Design the inner half of an arm's fold on a spraying drone. Distances are from the plane where the two halves meet, back toward the body.

- Arm tube: 40 mm outside, ending at 14 mm, with a vertical 4.1 mm hole at 88 mm for an M4 bolt.
- Outer half: the same 47 mm round face. It swings sideways through 105 degrees on a vertical 5 x 28 mm dowel, which lies in the meeting plane 16 mm beside the axis. Its tongue with friction washers is 17.4 mm high and reaches 6 mm past the plane; above and below the tongue this half is cut back 9.8 mm.
- Locking sleeve: pulls on a shoulder at 20 mm, 47 mm across. Its lip is 44.4 mm inside and slides back a further 39 mm. Friction from a 44 x 2 mm O-ring, in the sleeve's 47.4 mm bore at 13.5 mm, must stop it turning.
- A 10 mm cable passes through.

Locked, the joint carries 60 N m of vertical bending. It gets wet and dusty. 1,800 a year.

Nearly every surface here is round about the arm's axis, so I turn the piece from thick 6061 tube and mill only the flat face and the fork.

The tube sits 84 mm deep in a 40.3 mm seat, which leaves room for adhesive round stock tube. The cross bolt at 88 mm clocks it and backs up the bond. Behind the shoulder the body is 44 mm across, so the sleeve's lip slides over it.

The flat face carries the bending. Only beside the pin do two knuckles stand 6 mm past it, to put metal all round the dowel. The fork's slot is 17.4 mm wide, and its floor, 9.8 mm behind the face, stops the folded arm at 105 degrees. The pin holes are 4.98 mm, so the dowel is tight, with 5.3 mm of grip in each cheek. A small lead-in at the slot's mouth squeezes the friction springs as the tongue is pressed in.

The cable's 20 mm bore is flared at both ends so that folding doesn't cut the sheath. But beside the pin the slot takes the outer flare away, and its floor alone would meet the bore in a sharp edge, on the side to which the cable bends. So that edge is rounded to 1 mm when the fork is milled. A 2.7 mm groove holds the O-ring.

The model, in build123d:

```python
"""Fold root. The inner half of the fold, with the fork.

The arm's axis is z, with the meeting plane at z = 0 and the body toward -z; y is up, and the pin is on the +x side.
"""

from build123d import *

CLOSE = {3: 3.1, 4: 4.1}  # holes for the cross screws and rivets that clock a piece
LEAD_IN = 0.5
TUBE_D = 40
TUBE_PLAY = 0.3
FOLD_BORE = 20
FOLD_D = 47
ROOT_D = 44
ROOT_L = 98
FOLD_WEB = 14
ROOT_FLANGE = 20
ROOT_BOLT = -88
PIN_D = 5
PIN_OFF = 16
KNUCKLE_H = 6
KNUCKLE_IN = 10
FORK_W = 17.4
RELIEF = 9.8
RING_Z = -13.5
RING_GROOVE_D = 44.3
RING_GROOVE_W = 2.7


def turned(points):
    """The solid of revolution about z of a profile of (radius, z)."""
    with BuildPart(mode=Mode.PRIVATE) as p:
        with BuildSketch(Plane.XZ) as profile:
            Polygon(*points, align=None)
        revolve(profile.sketch, Axis.Z)
    return p.part


def lead_in(d, size=LEAD_IN):
    """The countersink at the mouth of a bore that runs down from z = 0."""
    return turned([(0, 0), (d / 2 + size, 0), (d / 2, -size), (0, -size)])


def ring(outside, bore, height):
    with BuildPart() as p:
        with BuildSketch():
            Circle(outside / 2)
            Circle(bore / 2, mode=Mode.SUBTRACT)
        extrude(amount=height)
    return p.part


SEAT_R, FOLD_FLARE = (TUBE_D + TUBE_PLAY) / 2, 1  # the cable's way is flared at both ends, and rounded where the slot cuts the outer flare away
ROOT_OUTSIDE = [(ROOT_D / 2 - 0.5, -ROOT_L), (ROOT_D / 2, 0.5 - ROOT_L), (ROOT_D / 2, -ROOT_FLANGE), (FOLD_D / 2, -ROOT_FLANGE),
                (FOLD_D / 2, KNUCKLE_H)]
ROOT_INSIDE = [(SEAT_R + 0.5, -ROOT_L), (SEAT_R, 0.5 - ROOT_L), (SEAT_R, -FOLD_WEB), (FOLD_BORE / 2 + FOLD_FLARE, -FOLD_WEB),
               (FOLD_BORE / 2, FOLD_FLARE - FOLD_WEB), (FOLD_BORE / 2, KNUCKLE_H)]
FORK_BORE = PIN_D - 0.02


def cross_hole(x, z, d):
    with BuildPart(mode=Mode.PRIVATE) as p:
        with Locations((x, 0, z)):
            Cylinder(d / 2, 2 * FOLD_D, rotation=(90, 0, 0))
    return p.part


with BuildPart() as p:
    add(turned(ROOT_OUTSIDE + ROOT_INSIDE[::-1]))
    with Locations((KNUCKLE_IN, 0, 0)):  # joint face, which leaves the knuckles standing
        Box(FOLD_D, 2 * FOLD_D, KNUCKLE_H, align=(Align.MAX, Align.CENTER, Align.MIN), mode=Mode.SUBTRACT)
    with Locations((0, 0, -RELIEF)):  # slot for the tongue; its floor stops the folded arm
        Box(FOLD_D, FORK_W, FOLD_D, align=(Align.MIN, Align.CENTER, Align.MIN), mode=Mode.SUBTRACT)
    # the edge between the slot's floor and the bore, over which the cable bends as the arm folds
    fillet([edge for edge in p.edges().filter_by(GeomType.CIRCLE)
            if abs(edge.radius - FOLD_BORE / 2) < 0.01 and abs(edge.center().Z + RELIEF) < 0.01], FOLD_FLARE)
    with BuildSketch(Plane.YZ):  # lead-in, which squeezes the hinge's springs as the tongue is pressed in
        with Locations((0, KNUCKLE_H)):
            Trapezoid(FORK_W + 2 * LEAD_IN, LEAD_IN, 45, rotation=180, align=(Align.CENTER, Align.MIN))
    extrude(amount=FOLD_D, mode=Mode.SUBTRACT)
    add([cross_hole(PIN_OFF, 0, FORK_BORE), cross_hole(0, ROOT_BOLT, CLOSE[4]), lead_in(FOLD_BORE, FOLD_FLARE)], mode=Mode.SUBTRACT)
    with Locations((0, 0, RING_Z - RING_GROOVE_W / 2)):  # groove for the O-ring that keeps the sleeve from shaking loose
        add(ring(FOLD_D + 1, RING_GROOVE_D, RING_GROOVE_W), mode=Mode.SUBTRACT)

result = p.part
```
